Two fixed steel pins carry the gears of a small actuator. Their upper ends need a seat in the glass-filled nylon lid, which is lowered over them at assembly.

1. Pins: 1.99 mm diameter, reaching 1.3 mm past the seat's lower face. They must slide in by hand.
2. Side load at stall: up to about 100 N on a pin's end.
3. The gear on each pin runs up against the seat's lower face.
4. Beside one pin turns a wheel 14.4 mm across, its axis 9.0 mm away. At the top of its end play its upper face is level with the seat's lower face, and they must not touch. Its upper tooth edge has a 0.1 mm chamfer.
5. The lid offers bosses of 6 mm diameter and 2 mm of depth. Their faces lie 0.15 mm above the seat's lower face.
6. Both seats are to be the same part: 60,000 a year.

Straight in the nylon, 100 N on 1.99 x 1.3 mm would press with 39 MPa, and the hole would creep. A bush 4 mm across and 1.5 mm long, of which about 0.9 mm bears on the nylon between the chamfers, brings that down to 28 MPa and leaves 1 mm of nylon round it in the boss.

It is turned from free-cutting brass, which runs well against steel, and knurled outside to hold in the lid. The bore is reamed to 2.0 mm, a slip fit with 0.01 mm of play. A 0.15 mm chamfer at its mouth guides the pin in as the lid comes down, and another of 0.2 mm outside helps the bush into its pocket.

The wheel's tips come to within 1.78 mm of the neighbouring pin's axis, which is under a 4 mm bush. A 0.3 mm chamfer round the running face lets them pass about 0.13 mm clear. They pass under the boss too, so the bush is pressed in only until it stands 0.15 mm proud of it; flush, the wheel could rub on the nylon.

The part in CadQuery (millimetres):

```python
"""Pin insert. Its outside is knurled, and drawn plain; z = 0 is its lower, running face."""

import cadquery as cq

LEAD_IN = 0.15
INSERT_BORE = 2.0
INSERT_D = 4.0
INSERT_L = 1.5
INSERT_CHAMFER = 0.2
INSERT_RELIEF = 0.3  # a chamfer round the running face; beside one of the pins, the neighbouring wheel's teeth pass under it


def section(*points):
    """Half section of a round piece, as (radius, z)."""
    return cq.Workplane("XZ").polyline(points).close()


def insert_profile(outside, relief):
    face = [(outside / 2 - relief, 0)] if relief else []
    return [*face, (outside / 2, relief), (outside / 2, INSERT_L - INSERT_CHAMFER), (outside / 2 - INSERT_CHAMFER, INSERT_L)]


outside = INSERT_D
bore = INSERT_BORE
relief = INSERT_RELIEF

result = section(
    (bore / 2, LEAD_IN), (bore / 2 + LEAD_IN, 0), *insert_profile(outside, relief), (bore / 2, INSERT_L)
).revolve(360, (0, 0, 0), (0, 1, 0))
```
